Needed: the piece that closes the bow of a free-flooding model submarine and holds its windows and lamp lenses.

- Datum: the stem on the centreline; heights are from the hull's base.
- From above, the bow falls back 34.7 degrees on each side. The two skins meet about 80 mm each side of the centreline.
- The lower skin's inside is about 63 mm high at the stem and 70 mm at 45 mm out, and climbs toward the deck at the ends. The frame stays with this skin.
- The deck's inside lies at 94.1 to 98.4 mm. The deck lifts off and must not be held.
- Each side takes a flat pane, 36 x 18 x 3 mm with 3 mm corners, centred 27 mm along the face and 81 mm high.
- Each side takes a lens with a 9.8 mm spigot and a 12 mm flange, 57 mm along and 84 mm high.
- Pool water on both sides, no pressure.
- 60 a year.

Both sides are one piece, so the stem has no joint and the two windows always match. The edges must follow curved skins, which a print does at no extra cost; I use resin for a smooth face under the paint.

The walls are 3 mm thick, the same as the panes, so the panes lie flush on both faces. The window openings are 0.1 mm larger all round for adhesive. The lamp holes are 10 mm, and each lens's flange covers the edge of its hole.

The lower edge follows the belly 0.1 mm above it, which is the bond line. The upper edge stops 0.4 mm under the deck, so the top lifts off without rubbing. With water on both sides, the wall carries only handling loads.

The frame reaches 78 mm out on each side, and the skins meet at about 80. If it ended at 72 mm, a hole about 8 mm wide and roughly 10 mm high would stay open at each end. The last 2 mm keep it clear of the deck's edge as that lifts; the slit they leave does no harm in a hull that floods anyway.

The model, in build123d:

```python
"""Bow frame. Origin: on the centreline at the hull's stern edge, level with its base; y runs forward, and the frame's stem is at y = 530.35."""

import math
from functools import cache
from build123d import *

SIDES = (-1, 1)  # port, starboard
GLUE = 0.1  # bond line
SEAM = 0.4  # between the shells' inner faces at the rim
RIM = [(88, 0, 60), (98, 9, 62), (108, 23, 65), (118, 39, 67), (136, 67, 70), (158, 96, 73), (183, 122, 76), (208, 147, 80),
       (232, 177, 83), (251, 207, 85), (264, 235, 87), (271, 264, 88), (274, 296, 89), (272, 329, 89), (265, 363, 88),
       (251, 394, 86), (229, 417, 84), (200, 433, 83), (170, 445, 82), (140, 456, 83), (110, 466, 86), (95, 472, 89), (81, 478, 92)]
BOW_Y = 534
DECK = [(-30, 104.5, 93), (0, 105, 93), (60, 107, 93), (120, 111, 95), (180, 115.5, 103), (220, 117.5, 110), (260, 118, 115), (294, 118, 116.5),
        (330, 118, 116.5), (370, 117.5, 114), (410, 115, 109), (450, 110, 101), (478, 106, 93), (505, 101, 84), (534, 95, 73), (570, 86, 58)]
SHOULDER_X = 80
BELLY_SPOTS = [(0, 0, 54), (28, 0, 55.5), (52, 0, 58), (72, 0, 59), (0, 30, 50), (0, 80, 37), (0, 140, 20), (0, 210, 8), (0, 294, 5), (0, 380, 8),
               (0, 440, 21), (0, 490, 42), (0, 534, 65), (45, 503, 70), (70, 30, 55), (70, 80, 43), (70, 140, 28), (70, 210, 16),
               (70, 294, 11), (70, 380, 18), (70, 430, 40), (130, 130, 56), (130, 200, 44), (130, 294, 38), (130, 380, 48),
               (200, 220, 68), (200, 294, 66), (200, 370, 70)]
MESH = 14  # spacing of the stations that the skin is lofted through
HATCH_Y, HATCH_SEAT, BELLY_SEAT = 294, 118, 4.5  # flats for the two hatches, inside the skin
RING_D = 150
BELLY_HATCH = (100, 3)
BOW_INSET, BOW_WALL, BOW_HALF = 3, 3, 78  # window frame under the brow; it ends 2 mm short of where the skins meet, clear of the deck's edge
WINDOW, WINDOW_AT, LAMP_D, LAMP_AT = (36, 18, 3), (27, 81), 10, (57, 84)  # along the frame from the bow, and height
Z = Vector(0, 0, 1)


def batten(rows, column, t):
    """Value of a column at t on a smooth curve through the rows."""
    def slope(i):
        a, b = rows[max(i - 1, 0)], rows[min(i + 1, len(rows) - 1)]
        return (b[column] - a[column]) / (b[0] - a[0])
    k = max(0, min(len(rows) - 2, sum(r[0] <= t for r in rows) - 1))
    h = rows[k + 1][0] - rows[k][0]
    u = (t - rows[k][0]) / h
    return ((1 + 2 * u) * rows[k][column] + u * h * slope(k)) * (1 - u) ** 2 + ((3 - 2 * u) * rows[k + 1][column] + (u - 1) * h * slope(k + 1)) * u * u


def faired(spots):
    """Height z(x, y) of a springy sheet bent through the spot heights."""
    def terms(x, y):
        return [(math.hypot(x - s[0], y - s[1]) / 100) ** 3 for s in spots] + [1, x / 100, y / 100]
    rows = [terms(x, y) + [z] for x, y, z in spots]
    rows += [[r[len(spots) + i] for r in rows] + [0] * 4 for i in range(3)]
    for i in range(len(rows)):
        rows[i:] = sorted(rows[i:], key=lambda r: -abs(r[i]))
        rows[i] = [v / rows[i][i] for v in rows[i]]
        rows = [r if k == i else [a - r[i] * b for a, b in zip(r, rows[i])] for k, r in enumerate(rows)]
    return lambda x, y: sum(r[-1] * t for r, t in zip(rows, terms(x, y)))


def flattened(z, x, y, level, inner, outer):
    """Blends a height into the round flat for a hatch."""
    u = min(1, max(0, (math.hypot(x, y - HATCH_Y) - inner) / (outer - inner)))
    return level + (z - level) * u * u * (3 - 2 * u)


def deck_z(x, y):
    crown, shoulder = batten(DECK, 1, y), batten(DECK, 2, y)
    return flattened(crown + (shoulder - crown) * (x / SHOULDER_X) ** 2, x, y, HATCH_SEAT, RING_D / 2 + 1, 125)


@cache
def belly_sheet():
    half = [(x, y, z - SEAM / 2) for x, y, z in RIM] + BELLY_SPOTS
    return faired(half + [(-x, y, z) for x, y, z in half if x])


def belly_z(x, y):
    return flattened(belly_sheet()(x, y), x, y, BELLY_SEAT, BELLY_HATCH[0] / 2 + 4, 115)


def raised(height, x, y, lift):
    """A height field, raised by `lift` square to itself."""
    return height(x, y) + lift * math.hypot(1, height(x + 0.5, y) - height(x - 0.5, y), height(x, y + 0.5) - height(x, y - 0.5)) if lift else height(x, y)


def lofted(height, x0, x1, lift, back):
    """The solid between a raised height field and the level `back`."""
    count = round((x1 - x0) / MESH)
    stations = []
    for y in range(-2 * MESH, BOW_Y + 2 * MESH, MESH):
        points = [(x, y, raised(height, x, y, lift)) for x in (x0 + (x1 - x0) * k / count for k in range(count + 1))]
        corners = [points[-1], (x1, y, back), (x0, y, back), points[0]]
        stations.append(Wire([Edge.make_spline(points, parameters=list(range(count + 1))), *map(Edge.make_line, corners, corners[1:])]))
    return Solid.make_loft(stations)


@cache
def under_deck(lift):
    return lofted(deck_z, -7 * MESH, 7 * MESH, lift, -20)


@cache
def over_belly(lift):
    return lofted(belly_z, -21 * MESH, 21 * MESH, lift, 200)


def bow_face(s):
    """The outside of one half of the bow frame: x along it from the stem, z outward."""
    along = Vector(s * RIM[-1][0], RIM[-1][1] - BOW_Y).normalized()
    return Plane((0, BOW_Y - BOW_INSET / abs(along.X), 0), x_dir=along, z_dir=(-s * along.Y, abs(along.X), 0))


def on_bow(s, along, high):
    face = bow_face(s)
    return Plane(face.origin + face.x_dir * along + Z * high, face.x_dir, face.z_dir)


face = bow_face(1)
stem, sweep_back, deep = face.origin.Y, BOW_HALF * face.x_dir.Y / face.x_dir.X, BOW_WALL / face.x_dir.X
with BuildPart() as frame:
    with BuildSketch(Plane.XY.offset(40)):
        Polygon((0, stem), (-BOW_HALF, stem + sweep_back), (-BOW_HALF, stem + sweep_back - deep), (0, stem - deep),
                (BOW_HALF, stem + sweep_back - deep), (BOW_HALF, stem + sweep_back), align=None)
    extrude(amount=80)
    add(Pos(0, 0, GLUE) * over_belly(0), mode=Mode.INTERSECT)
    add(Pos(0, 0, -SEAM) * under_deck(0), mode=Mode.INTERSECT)
    for s in SIDES:
        with BuildSketch(on_bow(s, *WINDOW_AT)):
            RectangleRounded(WINDOW[0] + 2 * GLUE, WINDOW[1] + 2 * GLUE, WINDOW[2] + GLUE)
        with BuildSketch(on_bow(s, *LAMP_AT)):
            Circle(LAMP_D / 2)
        extrude(amount=BOW_WALL + 1, both=True, mode=Mode.SUBTRACT)

result = frame.part
```
